Three flexible racks push out the body of a small climbing robot. This plate ties their drives to the chassis. Datum: plate centre on the rear face, z forward; millimetres.

- Rack guides at radius 33.5, at 0, 120 and 240 degrees, seat on the rear face. Their 7.7 spigots pass through to z 6.5. Each has two 2.2 screws, at (-1.5, 7.2) and (-7.5, 0) from its axis, x outward. A stalled drive loads its guide with 69 N along z.
- Chassis: 2.9 screws at (-24.5, ±5) and (-13, 0), and a ledge at x -30.
- Button panel: 2.2 screws 23 out and 6 either side of the 300 degree line, and a lip 30.1 out.
- Three switches with 1 mm pins, 5 apart, centred at (-14.7, 8.5) from each guide, turned -30 degrees. Moving parts press them down to z 7, where they are 5 high.
- A thin tether is knotted at the centre.
- Dry, outdoors; ten a year.

Three guides on one circle, with flat neighbours 30 from the centre, lead to a triangle with corners rounded to 15. It measures 82 by 75.

The switches settle the floor. They are 5 high and must end at z 7, so the floor they stand on is 2 thick.

A stalled drive settles the rest. The guide at 0 degrees is 46.5 from the chassis screw at x -13, so a drive that stalls while pulling in bends the plate there with 69 x 46.5 = 3200 N mm. A floor 2 thick throughout, with a 2.5 wide rim up to z 5, would have a section modulus of 40 mm3, which makes about 81 MPa, and acetal yields at about 65. So the plate is 5 thick throughout, and is sunk to z 2 only for the switches (9 by 5) and the screw heads (5 across for 2.2 screws, 6.5 for 2.9). It is weakest at x -14.5, where recesses and seats leave about 47 of the width at full thickness, a section modulus of 196 mm3, which brings the stress down to about 16 MPa. This takes 13 g more than floor and rim would.

The guides' spigots pass through 8 mm seats, which place the racks, while the guides themselves bear on the flat rear face. Screw holes are 2.4 and 3.2, for 2.2 and 2.9 screws. The switch pins press into 0.95 holes, and a 1.5 hole takes the tether.

At ten a year the plate is milled from acetal, which is light and cuts cleanly. Recesses, seats and holes can all be reached from the front, and the switches' recesses have corners of radius 1 for a 2 mm cutter. The front's outer edge is rounded by 1.

The part in build123d (millimetres):

```python
"""Drive plate."""

from math import cos, radians, sin
from build123d import *

SMALL_CLEAR = 2.4
LARGE_CLEAR = 3.2
HEAD_SINKS = {SMALL_CLEAR: 5, LARGE_CLEAR: 6.5}  # diameter of the recess for a screw's head, by its hole
WIRE_WAY = 1.5
BODY_X, RACK_R, RACK_ANGLES = 68, 33.5, (0, 120, 240)
PLATE_T = 5
PLATE_CORNER_AT = 30
PLATE_CORNER_R = 15
PLATE_FLOOR = 2  # under switches and screw heads alone: elsewhere a stalled drive needs the full thickness
RIM_ROUND = 1
GUIDE_SPIGOT = 8
GUIDE_SCREWS = ((-1.5, 7.2), (-7.5, 0))
HOME_AT, HOME_TURN, HOME_PINS = (-14.7, 8.5), -30, 5
HOME_SINK = (9, 5, 1)  # length, width and corner radius of a switch's recess
PANEL_TURN = 300
PANEL_SCREWS = ((23, -6), (23, 6))
CHASSIS_SCREWS = ((43.5, -5), (43.5, 5), (55, 0))


def polar(length, angle, start=(0, 0)):
    return (start[0] + length * cos(radians(angle)), start[1] + length * sin(radians(angle)))


def turned(point, angle, shift=(0, 0)):
    x, y = point
    return (shift[0] + x * cos(radians(angle)) - y * sin(radians(angle)), shift[1] + x * sin(radians(angle)) + y * cos(radians(angle)))


def hole(at, along, d, depth, lead=0):
    """Cuts a hole into the part in hand, with a lead-in at its mouth if lead is given."""
    mouth = Plane(at, z_dir=along)
    drill = Solid.make_cylinder(d / 2, depth, mouth)
    add(drill.fuse(Solid.make_cone(d / 2 + lead, d / 2, lead, mouth)) if lead else drill, mode=Mode.SUBTRACT)


RACK_SPOTS = [polar(RACK_R, a) for a in RACK_ANGLES]


def plate_outline():
    with BuildSketch() as outline:
        RegularPolygon(PLATE_CORNER_AT, 3)
        offset(amount=PLATE_CORNER_R)
    return outline.sketch


def at_each_rack(point):
    return [turned((RACK_R + point[0], point[1]), a) for a in RACK_ANGLES]


def drive_plate_holes():
    """(x, y, diameter) of the screw, pin and tether holes."""
    pins = [polar(hand * HOME_PINS / 2, HOME_TURN, HOME_AT) for hand in (-1, 1)]
    return ([(*p, SMALL_CLEAR) for screw in GUIDE_SCREWS for p in at_each_rack(screw)] + [(*turned(p, PANEL_TURN), SMALL_CLEAR) for p in PANEL_SCREWS]
            + [(x - BODY_X, y, LARGE_CLEAR) for x, y in CHASSIS_SCREWS] + [(*p, 0.95) for pin in pins for p in at_each_rack(pin)] + [(0, 0, WIRE_WAY)])


def recesses():
    """What is sunk to the floor, for the switches and the screw heads."""
    with BuildSketch() as sinks:
        for spot, angle in zip(at_each_rack(HOME_AT), RACK_ANGLES):
            with Locations(spot):
                RectangleRounded(*HOME_SINK, rotation=angle + HOME_TURN)
        for x, y, d in drive_plate_holes():
            if d in HEAD_SINKS:
                with Locations((x, y)):
                    Circle(HEAD_SINKS[d] / 2)
    return sinks.sketch


with BuildPart() as plate:
    extrude(plate_outline(), PLATE_T)
    fillet(plate.edges().group_by(Axis.Z)[-1], RIM_ROUND)
    extrude(Pos(0, 0, PLATE_T) * recesses(), PLATE_FLOOR - PLATE_T, mode=Mode.SUBTRACT)
    for x, y, d in drive_plate_holes() + [(*p, GUIDE_SPIGOT) for p in RACK_SPOTS]:
        hole((x, y, 0), (0, 0, 1), d, PLATE_T)

result = plate.part
```
